The links of a robot's wrist are joined by eleven radial M3 screws and a pin, whose heads lie 0.2 mm under a round seat. Something has to cover them, keep splashes out of the holes (IP54, 0 to 50 °C), and come off by hand for service without tools or glue.

The seat is 73 mm across and 8.5 mm wide. One side ends at a 1 mm high shoulder of the 75 mm housing. On the other side a housing may turn 0.7 mm away, so nothing may creep over that edge. The cover may stand up to 1 mm proud of the housing. It has to pass over the 75 mm housing to get to its seat. We need 12,000 a year.

A closed rubber band does all of this without a fastener. It is moulded 72 mm in the bore, so the 73 mm seat stretches it by 1.4 %. That is enough to hold it on the seat all round, and passing over the 75 mm housing takes only 4 %, which a hand can manage.

The band is 8.5 mm wide, the full width of the seat. The shoulder locates it on one side, and it ends level with the seat's edge on the other, clear of the turning housing. It is 1.7 mm thick, stiff enough to bridge the sunk screw heads. Once stretched on, it stands about 0.7 mm proud.

NBR stays elastic over 0 to 50 °C. The plain section suits a simple compression mould, and the two outer edges have 0.3 mm chamfers so that they don't catch.

CAD program (CadQuery, mm):

```python
"""Small flat ring."""

import cadquery as cq

EDGE = 0.3  # broken edge
SMALL_SEAM = dict(r=37.5, band=8.5)
GROOVE, FLAT_RING = 1, 1.2
FLAT_RING_GRIP = 0.5  # its bore is moulded so much smaller in radius than its seat

seat = SMALL_SEAM["r"] - GROOVE

result = (
    cq.Workplane("XY")
    .circle(seat + FLAT_RING)
    .extrude(-SMALL_SEAM["band"])
    .edges("%CIRCLE")
    .chamfer(EDGE)
    .faces(">Z")
    .workplane()
    .hole(2 * (seat - FLAT_RING_GRIP))
)
```
